We need the lengthwise top member of a rescue carrier's gantry. A stretcher hangs from it. Measure from the middle of its length.

- Two posts, 30 mm square, stand under it at -205 and +85 mm.
- Cross members, 30 mm square, butt on its inner side at ±360 mm; their outer faces end the frame.
- An M8 eye bolt passes vertically through its middle at -340 and at +340 mm. Each pulls 270 N down, 170 N outward along the member and 140 N sideways.
- M6 brackets join posts and cross members to it on all four sides. They must slide a little while the frame is squared.

It works in rain and mud, and the whole carrier is lifted by hand, so keep it light. 100 a year.

Brackets on four sides that must still slide call for a slotted profile: an M6 slot nut gives a thread anywhere, with no drilling for the joints. I take a 30 x 30 mm section in 6063-T6 with 8 mm slots, the width of its neighbours, sawn to 750 mm so that it ends flush with the cross members.

The worst bending is at the face of the post at +85, 240 mm from the eye: 270 N x 240 mm = 65 N m. Over a section modulus of about 2.1 cm³ that is 31 MPa, low for this alloy.

The only machining is two 8.4 mm holes, drilled right through in a jig at ±340 mm. They follow the middle of the top and bottom slots, so they cut mainly the web round the core. They also lie out at the eyes, where the bending has nearly run out. Clear anodising protects the bar in the wet.

CAD program (OpenSCAD, mm):

```openscad
// Top rail. Its length lies along Z, with the origin at its middle, and Y is up.

$fn = 96;
eps = 1;

// 30 series profile: 8 mm slots for M6 nuts, core for M8
RAIL = 30;
RAIL_CORNER_R = 2;
RAIL_CORE_D = 6.8;
RAIL_VOID_D = 3.6;
RAIL_VOID_AT = 11.7;
SLOT_W = 8;
SLOT_LIP = 2;
SLOT_ROOM = 16.5;
SLOT_WALL = 5;
SLOT_DEPTH = 9;
HALF = RAIL / 2;
FRAME_L = 750;
END_X = FRAME_L / 2 - HALF;
M8_HOLE = 8.4;
PAIR = 20;
EYE_X = END_X - PAIR;  // each eye bolt goes through the rail, and is also the inner screw of the flat bracket on top of that corner


module slot() {
    side = [
        [HALF + eps, SLOT_W / 2],
        [HALF - SLOT_LIP, SLOT_W / 2],
        [HALF - SLOT_LIP, SLOT_ROOM / 2],
        [HALF - SLOT_WALL, SLOT_ROOM / 2],
        [HALF - SLOT_DEPTH, SLOT_W / 2]
    ];
    polygon(concat(side, [for (i = [len(side) - 1 : -1 : 0]) [side[i][0], -side[i][1]]]));
}


module rail_section() {
    difference() {
        offset(r = RAIL_CORNER_R)
            square(RAIL - 2 * RAIL_CORNER_R, center = true);
        for (a = [0 : 90 : 270])
            rotate(a) slot();
        circle(d = RAIL_CORE_D);
        for (x = [-1, 1], y = [-1, 1])
            translate([x * RAIL_VOID_AT, y * RAIL_VOID_AT])
                circle(d = RAIL_VOID_D);
    }
}


module rail(length) {
    linear_extrude(height = length, center = true)
        rail_section();
}


difference() {
    rail(FRAME_L);
    for (k = [-1, 1])
        translate([0, 0, k * EYE_X])
            rotate([90, 0, 0])
                cylinder(d = M8_HOLE, h = RAIL + 2 * eps, center = true);
}
```
